- In a robot's gripper, a worm shaft runs in two 6001 bearings. This part keeps them from moving back toward the motor.
- Datum: the rear face of the rear bearing, on the shaft's axis.
- The bearing's outer ring is 28 mm across. Its inner ring and a circlip turn with the shaft, up to 19 mm across over the circlip's lugs.
- The motor plate's flat spigot, 38 mm across, ends 3 mm behind the datum.
- The housing bore between them is 31 mm. Level with the datum it steps down to the 28 mm seat, which is 16 mm deep for two bearings of 8 mm.
- Thrust: 9 N m peak on each of two worm wheels of 16.6 mm radius, together 1.1 kN.
- Closed housing. Five a year.

Thrust must pass from the bearing's outer ring to the motor plate without touching anything that turns. A ring does this, with a nose at its front end that enters the bearings' seat.

Its bore is 24 mm. That leaves 2.5 mm round the turning parts and, with a nose of 27.5 mm, a 1.75 mm wide contact on the outer ring. The contact area is π/4 × (27.5² − 24²) = 142 mm², so 1.1 kN gives 8 MPa, and 6061 is ample.

Behind the nose the outside is 30.9 mm, which centres the ring in the 31 mm bore with 0.1 mm of play and lets it drop in by hand. The ring is made 4 mm long, 1 mm more than the nominal gap between bearing and spigot, and is faced at the rear to the gap measured at assembly.

A plain ring, 3 mm long, does not surely reach the bearing. Its front face also meets the housing's step, and each bearing may be up to 0.12 mm narrower than 8 mm, so the pair can lie 0.24 mm below the step and move back by that much. The nose and the facing prevent this. The gap is 3.24 mm with the narrowest bearings, and ordinary tolerances on the housing's two depths (0.1 and 0.2 mm) and on the spigot (0.1 mm) can bring it to 3.64 mm, which 4 mm covers. Of these only the seat's depth, with 0.2 mm, moves the bearing against the step. It can put the bearing 0.24 + 0.2 = 0.44 mm below it, so a nose 1 mm long still keeps the wider part of the ring clear of it.

It is turned and parted off bar. The corners stay unchamfered, to keep the whole narrow face in contact.

CAD program (build123d, mm):

```python
"""Bearing spacer. Holds the worm's bearings against their shoulder when the fingers push outward. Origin on the shaft's axis, level with the finger pivots: the rear bearing's rear face is at z = -37.5, and the motor lies toward -z"""

from build123d import *

LEAD_IN = 0.5
SPIGOT_T = 1.5
HAND_FLOOR_Y = -114
WORM_SEAT_Y = -118.5
FINGER_Y = -156
SPACER_D = 31
NOSE_D, NOSE_LENGTH = 27.5, 1  # enters the bearings' seat, past the housing's step
FACING = 1  # extra length at the rear, which is faced at assembly to the gap measured between bearing and spigot
UNIT = {"X": Vector(1, 0, 0), "Y": Vector(0, 1, 0), "Z": Vector(0, 0, 1)}


def turned(axis, outside, inside=None, edge=LEAD_IN):
    """A stepped round body. Outside and inside run as place, diameter, place, diameter, ... place; outer corners are chamfered."""
    def steps(row):
        return [(row[k + j], row[k] / 2) for k in range(1, len(row), 2) for j in (-1, 1)]

    ring = [Vector(p) for p in steps(inside or (outside[0], 0, outside[-1])) + steps(outside)[::-1]]
    points = []
    for before, here, after in zip(ring[-1:] + ring, ring, ring[1:] + ring[:1]):
        a, b = here - before, after - here
        if edge and here.Y and a.cross(b).Z > 0 and min(a.length, b.length) > 2.2 * edge:
            points += [here - a.normalized() * edge, here + b.normalized() * edge]
        else:
            points.append(here)
    with BuildSketch(Plane((0, 0, 0), x_dir=UNIT[axis], z_dir=UNIT["Z" if axis != "Z" else "Y"])) as section:
        Polygon(*points, align=None)
    revolve(section.sketch, Axis((0, 0, 0), UNIT[axis]))


rear, front = FINGER_Y - HAND_FLOOR_Y + SPIGOT_T - FACING, FINGER_Y - WORM_SEAT_Y
with BuildPart() as spacer:
    turned("Z", (rear, SPACER_D - 0.1, front - NOSE_LENGTH, NOSE_D, front), (rear, 24, front), 0)

result = spacer.part
```
